A crawler unit bolts to the flat side of a host machine at four points. Design the piece that stands at each point, between the unit's side plate and the host.

Measure from the plate's inboard face. The plate is 9.53 mm thick, and you may have it cut to suit. At two of the four points a second plate lies directly behind it, with a 13.5 mm hole. Screw heads stand up to 14.5 mm proud of the face, and the track's edge 6.5 mm. The host must touch neither. The plate's edge is 22 mm from the fixing's centre.

The host's fixings are M12. With the machine's weight on a kerb, one point can see 7 kN in tension. Mud and rain. 1,600 a year.

The height comes from the 14.5 mm screw heads: at 16 mm the host clears them by 1.5 mm and the track by 9.5 mm.

I turn the pad from 31.75 mm S355 bar, which welds readily to the plate. Its edge stays 6 mm inside the plate's, so there is room for a fillet weld all round. A 20 mm spigot, 9 mm long, centres it in the 9.53 mm plate and stops short of the second plate behind.

The M12 thread runs through pad and spigot, 25 mm in all, and a longer bolt can pass on through the second plate. At 7 kN the bolt sees 7,000 / 84 = 83 MPa. The thread's mouth is slightly countersunk, so that no burr lifts the host off the face. The face and thread are masked when the frame is painted.

The part in build123d (millimetres):

```python
"""Host pad."""

from build123d import *

HOST_PAD_D, HOST_PAD_H = 31.75, 16               # the host's side lies on the pads, clear of the bolt heads and the track
HOST_SPIGOT_D = 20
HOST_SPIGOT_L = 9
HOST_PAD_MOUTH = 0.3
HOST_BOLT_D = 12


def section(*corners):
    """Half section of a round piece; a corner is (radius, z) or (radius, z, fillet)."""
    with BuildSketch(Plane.XZ) as sketch:
        Polygon(*[corner[:2] for corner in corners], align=None)
        for r, z, radius in [corner for corner in corners if len(corner) == 3]:
            fillet(sketch.vertices().sort_by_distance((r, z, 0))[0], radius)
    return sketch.sketch


r, spigot, hole = HOST_PAD_D / 2, HOST_SPIGOT_D / 2, HOST_BOLT_D / 2
with BuildPart() as pad:
    revolve(section((hole, -HOST_SPIGOT_L), (spigot - 0.5, -HOST_SPIGOT_L), (spigot, 0.5 - HOST_SPIGOT_L), (spigot, 0), (r, 0), (r, HOST_PAD_H - 0.5),
                    (r - 0.5, HOST_PAD_H), (hole + HOST_PAD_MOUTH, HOST_PAD_H), (hole, HOST_PAD_H - HOST_PAD_MOUTH)), Axis.Z)

result = pad.part
```
